- Carries and drives one wheel of a skid-steer robot car.
- Datum: gearbox mounting face, z = 0, outward positive.
- Front bearing: bronze bush, 6.00 mm bore, z = -4 to 6.
- Rear bearing: greased zinc post, 3.50 mm bore, open from z = -11 inward.
- Gear: 5.00 mm bore, from z = -10.6 to -4.4, fitted from the inner end.
- Retaining clip: DIN 6799 size 5, 0.7 mm thick, bearing on a face at z = 6 with 0.1 mm of play.
- Wheel coupler: 6.00 mm bore from z = 8.9, stopping the shaft's tip at z = 22. Two set screws press at z = 12.9 and 18.9.
- Loads: torque 2.06 N m stalled. At z = 45.9 the wheel pushes up with 11.5 N, plus 10 N sideways at 65 mm radius. A hard landing gives 138 N upward.
- Dusty, dry. 8,000 a year.

The clip groove decides the strength, since it leaves 5 mm of steel just outside the bush. Turning loads give (11.5 x 39.8 + 10 x 65)/12.3 = 90 MPa there, and a hard landing about 450 MPa. Hardened 420 has ample margin, resists rust and gives the bearings a hard surface.

The shaft is turned, its flat is milled, and after hardening both journals are ground:
- 5.96 mm in the bush and 3.46 mm in the post, for 0.04 mm of play in each. The rear journal is 5.5 mm long.
- Between them, a knurled seat of 5.04 mm grips the gear by 0.04 mm. The step up to 5.96 mm stops the gear in its place.
- The groove is 0.75 mm wide, for the 0.7 mm clip.
- The flat is 0.48 mm deep and 14 mm long, so both set screws land on it and can't raise burrs that lock the coupler on.

Chamfers of 0.3 mm at the ends ease assembly.

The model, in CadQuery:

```python
"""Output shaft. The gear's seat is knurled, with the tail journal behind it; the wheel's end has the flat, toward +y."""

import cadquery as cq

LEAD_IN = 0.3
GEARBOX_L = 24
BOSS_H = 6
BASE_T = 3
BASE_Z = BASE_T - GEARBOX_L
FACES, GEAR_GAP, PLATE_GAP = [2, 2.2, 4, 6.2], 0.6, 0.4  # face widths of the gearbox's four wheels, from the motor on; the last is the gear on this shaft
KNURL_PRESS = 0.04  # a knurl is drawn as a plain seat, so much larger than its hole
WHEEL_Z = [BASE_Z + PLATE_GAP + k * GEAR_GAP + sum(FACES[:k]) for k in range(len(FACES))]
SHAFT_D, SHAFT_PLAY, SHAFT_OUT, SHAFT_FLAT, SHAFT_FLAT_L = 6, 0.04, 16, 0.5, 14  # standard 6 mm D-shaft
GEAR_SEAT_D, END_PLAY = 5, 0.2
CLIP_GROOVE_D = 5
CLIP_GROOVE_W = 0.75
TAIL_D = 3.5
TAIL_L = 5.5
SHOULDER_Z, SHAFT_TIP = WHEEL_Z[3] + FACES[3], BOSS_H + SHAFT_OUT
CLIP_Z = BOSS_H + END_PLAY / 2

shaft = (
    cq.Workplane("XY", origin=(0, 0, SHOULDER_Z))
    .circle((SHAFT_D - SHAFT_PLAY) / 2)
    .extrude(SHAFT_TIP - SHOULDER_Z)
    .faces("<Z").workplane()
    .circle((GEAR_SEAT_D + KNURL_PRESS) / 2)
    .extrude(FACES[3])
    .edges("<Z").chamfer(LEAD_IN)
    .faces("<Z").workplane()
    .circle((TAIL_D - SHAFT_PLAY) / 2)
    .extrude(TAIL_L)
    .edges("<Z or >Z").chamfer(LEAD_IN)
)

clip_groove = (
    cq.Workplane("XY", origin=(0, 0, CLIP_Z))
    .circle(SHAFT_D)
    .circle(CLIP_GROOVE_D / 2)
    .extrude(CLIP_GROOVE_W)
)
flat = (
    cq.Workplane("XY")
    .box(SHAFT_D, SHAFT_D, SHAFT_FLAT_L, centered=(True, False, False))
    .translate((0, SHAFT_D / 2 - SHAFT_FLAT, SHAFT_TIP - SHAFT_FLAT_L))
)

result = shaft.cut(clip_groove).cut(flat)
```
